Design the pressure tube that keeps the electronics of a small underwater inspection vehicle dry; 40 are needed a year. Measured from mid-length, its end faces lie at ±203 mm. There each end cap bears on it with a shoulder of 83.5 mm diameter and enters 15 mm with a 79.92 mm spigot, whose two 2.5 mm O-rings sit in grooves of 76 mm diameter, 4.5 and 10 mm in. Outer frames with bores of 89.5 mm slide over the tube, and inside, an aluminium bed with a back of 39.7 mm radius is pressed on the bore from −131 to +158 mm, to shed heat and to earth the tube. Outside is fresh or sea water at up to 31 bar, and caps and bed are drawn out at each service.

Three inch schedule 40 pipe in 6061-T6 is 88.9 mm outside, which suits the frames as it comes, and 77.9 mm inside. Boring it to 79.4 mm gives the bed a true seat and removes only 0.75 mm a side.

The last 20 mm at each end is opened to 80 mm. That squeezes the O-rings by about a fifth and leaves the spigot 0.08 mm of play. A taper from 81.4 mm leads the rings in, and a chamfer outside leads the frames on.

At the lands the wall is 4.45 mm, and 31 bar gives 2 · 3.1 · 44.45² / (44.45² − 40²) = 33 MPa, far below yield. The caps press on the ring between 81.4 and 83.5 mm with 15.6 kN, or 57 MPa.

The tube is bored half way from each end. It is anodised, seal lands included, with only the bore between them masked, because the bed needs bare metal for heat and earth.

The part in build123d (millimetres):

```python
"""Hull tube."""

from build123d import *

HULL_D = 88.9
HULL_BORE = 79.4
HULL_END = 203
SEAL_D = 80
SEAL_LAND = 20


def turned(points, mode=Mode.ADD):
    """Revolves a half section of (diameter, z) points about z."""
    with BuildSketch(Plane.XZ) as section:
        Polygon(*[(d / 2, z) for d, z in points], align=None)
    revolve(section.sketch, Axis.Z, mode=mode)


HULL_MOUTH = [(SEAL_D + 1.4, 0), (SEAL_D, -2), (SEAL_D, -SEAL_LAND), (HULL_BORE, -SEAL_LAND - 2)]  # 20 degree lead-in for the O-rings
HULL_EDGE = [(HULL_D - 1, 0), (HULL_D, -1.5)]  # leads the frames on

end = [*HULL_EDGE[::-1], *HULL_MOUTH]
with BuildPart() as tube:
    turned([*[(d, HULL_END + z) for d, z in end], *[(d, -HULL_END - z) for d, z in end[::-1]]])

result = tube.part
```
